Eighteen lithium cells, 18.4 mm across and 65 mm long, lie in two layers of nine inside a sealed battery case. One of these parts goes on each end of the block, so we need 60,000 a year.

The cells mustn't touch each other. Nickel-plated steel strips, 0.3 mm thick and 8 mm wide, or 27.6 mm where one joins both layers, are spot-welded across the cell ends after the holders are on, so the middle of each end must be open. Thin sense wires run from the front ends to the rear.

Take the tray's top face, at the case's middle, as datum. The case's roof is 40.7 mm above it. The side walls leave 178.5 mm at the top, and a lip on the tray leaves 177.1 mm for the first 4 mm.

At 4 m depth water squeezes tray and roof together with about 800 N. The two holders have to carry that between them, not the cells. It must not feed a fire.

Nine cells at a pitch of 19.6 mm keep 1.2 mm apart and take up 175.2 mm, which leaves just over 1 mm of plastic at the ends. The holder is 177.8 mm wide and 40.6 mm high, so it fills the height to within 0.1 mm and carries tray and roof before they bend far. Corners of 7 mm radius clear the tray's lip.

Each holder takes 400 N. Through the thin webs between the bores, 10 mm deep, that's about 4 MPa.

The bores locate the last 10 mm of each cell, with 0.05 mm of play at the bottom. The cells' minus ends stop on two lips along the top and bottom edges, which overlap them by about 2 mm; between the lips the ends are open for the strips. At a plus end the cap stands 1.2 mm proud of the can, so the can doesn't reach the lips and the cell could slide that far. The welding jig therefore needs a backing plate between the lips, which keeps caps and minus ends level until the strips are on. The plate must be of insulating material: a metal one would short the cells as soon as a strip joins their other ends. Holes of 6.4 mm between every four cells let the sense wires through.

Flame-retardant ABS, injection moulded, suits the volume and the fire risk. The bores widen slightly toward their mouths as draft, which also leads the cells in.

CAD program (CadQuery, mm):

```python
"""Cell holder. One at each end of the cells: it keeps them 1.2 apart, and carries the water's pressure from the tray to the case. z = 0 is the cells' end, and z points into the block. The origin is at the case's middle, 20.3 above the tray's top face; x runs across the case and y is upright."""

import math
import cadquery as cq

FINE_DRAFT = 0.6  # on ribs, bosses and bores
CELL_D = 18.4
CELL_PITCH = 19.6
CELL_COLUMNS = 9
HOLDER_DEPTH, HOLDER_RIM, HOLDER_LIP = 10, 10.5, 1.2  # the rim: from a cell's axis


def slope(degrees):
    return math.tan(math.radians(degrees))


def post(diameter, start, end, draft=FINE_DRAFT):
    """A core pin: it has that diameter at end, and widens toward start."""
    height = start - end
    return cq.Solid.makeCone(diameter / 2, diameter / 2 + height * slope(draft), height, cq.Vector(0, 0, end))


def pins(pin, dx, dy, nx, ny):
    """The same core pin at each point of a grid."""
    return cq.Workplane("XY").rarray(dx, dy, nx, ny).eachpoint(lambda loc: pin.moved(loc))


half_x, half_y = (CELL_COLUMNS - 1) * CELL_PITCH / 2 + HOLDER_RIM, CELL_PITCH / 2 + HOLDER_RIM
plan, bore = cq.Sketch().rect(2 * half_x, 2 * half_y).vertices().fillet(7), CELL_D + 0.05

holder = (
    cq.Workplane("XY")
    .placeSketch(plan)
    .extrude(HOLDER_DEPTH, taper=FINE_DRAFT)
    .union(cq.Workplane("XY").placeSketch(plan).extrude(-HOLDER_LIP, taper=FINE_DRAFT))
)
# leaves two lips that the cells' minus ends stop on
holder = holder.cut(cq.Workplane("XY", origin=(0, 0, -1)).box(200, 2 * (half_y - 3.5), 2))

holder = holder.cut(pins(post(bore, HOLDER_DEPTH, 0), CELL_PITCH, CELL_PITCH, CELL_COLUMNS, 2))
lead_in = post(bore + 0.1, HOLDER_DEPTH, HOLDER_DEPTH - 0.3, draft=30)
holder = holder.cut(pins(lead_in, CELL_PITCH, CELL_PITCH, CELL_COLUMNS, 2))

# ways for the sense wires
holder = holder.cut(pins(post(6.4, HOLDER_DEPTH, 0), CELL_PITCH, CELL_PITCH, CELL_COLUMNS - 1, 1))

small = post(2.8, HOLDER_DEPTH, 0)
holder = holder.cut(pins(small, CELL_PITCH, 2 * half_y - 5.6, CELL_COLUMNS - 1, 2))
holder = holder.cut(pins(small, 2 * half_x - 5.6, CELL_PITCH, 2, 1))

result = holder
```
